A compression spring inside a conveyor roller has to push on two small lugs, and it can't sit on them directly. I need the piece that goes between.

It slides along a hex bar, 11.11 mm across flats and 12.83 mm over its sharp corners. Taking its spring face as the datum, the spring's end coil lands there, centred on the bar, 16.2 mm outside and 13.6 mm inside, with 16 N at rest and 37 N at most. Against the opposite face stand the lugs, on two opposite corners of the bar, each 3 mm wide and reaching 15.2 mm across the pair. It shouldn't turn on the lugs.

Up to 2 mm of length is free, and the tube around it has a 42.7 mm bore. It stays shut inside, in damp air. We use 20,000 a year.

A flat washer does this, blanked and pierced from DC01 strip, tumbled to take off the burrs and given a zinc finish against the damp. At 20,000 a year a simple punch and die pays.

The hole is a hexagon of 11.5 mm across flats, so the washer slides freely but can't turn on the bar. Its corners are rounded to 0.8 mm to spare the punch, and still clear the bar's corners by 0.1 mm. A 2 mm radius would foul them.

The outside is 20 mm, which carries the whole 16.2 mm coil and leaves 3.5 mm of web at the hole's corners, over twice the thickness, for clean piercing.

Thickness is 1.5 mm. The two lugs leave the sides overhanging, so the washer bends about the line through them: 18.5 N × 4.7 mm over 2.6 mm³ is about 34 MPa, which DC01 carries easily.

The part in CadQuery (millimetres):

```python
"""Washer."""

import math

import cadquery as cq

WASHER_D = 20
WASHER_AF = 11.5
WASHER_T = 1.5
WASHER_R = 0.8  # corners of the hex hole

hole = (
    cq.Workplane("XY")
    .polygon(6, WASHER_AF / math.cos(math.pi / 6))
    .extrude(WASHER_T)
    .edges("|Z")
    .fillet(WASHER_R)
)

washer = cq.Workplane("XY").circle(WASHER_D / 2).extrude(WASHER_T).cut(hole)

result = washer
```
